Please design the closure for the water filling port of a laboratory incubator. Staff take it off by hand, push on a 3/8 in hose, fill the jacket and put the closure back. It keeps dirt out and vapour in. The tank has a separate open vent, so there is no pressure behind it.

The port is a steel hose barb pointing forward. From its tip backward:
- two crests, 11.2 mm in diameter, ending at 5.4 and 10.8 mm
- a 9.5 mm neck behind them, to 17 mm
- then a flare to 12 mm.

The tip stands 3 mm in front of the cabinet's steel face, in the middle of a 27 mm round hole. When the outer door is shut, its inner face is 12.2 mm in front of that steel face.

Expect warm water, room air and wiping with 70% ethanol. No tool should be needed. Yearly quantity: 3,000.

Rubber can grip the barb that is already there, so the port needs no thread or catch. I mould the cap in EPDM, which stands warm water and ethanol.

The bore is 10.4 mm, so the 11.2 mm crests stretch it by 0.8 / 10.4 = 8%. I estimate a pull of about 15 N to take it off, still to be tested. The bore is 16 mm deep. It covers both crests and stops 1 mm before the flare, which would otherwise wedge it open.

The outside is 20 mm, which leaves 3.5 mm all round in the 27 mm hole. With a 4 mm closed end, the cap is 20 mm long and stands 7 mm out of the steel face. Fingers can hold that, and the shut door still clears it by 5.2 mm. The front edge is rounded at 2 mm.

CAD program (OpenSCAD, mm):

```openscad
// Fill cap. The open end is at z = 0, and z points forward, out of the cabinet; the barb's tip meets the bore's end at z = 16.

$fn = 96;

cap_d = 20;
cap_l = 20;
cap_bore = 10.4;
cap_end = 4;
cap_fillet = 2;

eps = 0.01;

// Round post with its top edge rounded by r.
module rounded_post(d, h, r) {
    rotate_extrude()
        union() {
            square([d / 2, h - r]);
            square([d / 2 - r, h]);
            translate([d / 2 - r, h - r])
                intersection() {
                    circle(r);
                    square(r);
                }
        }
}

difference() {
    rounded_post(cap_d, cap_l, cap_fillet);
    translate([0, 0, -eps])
        cylinder(d = cap_bore, h = cap_l - cap_end + eps);
}
```
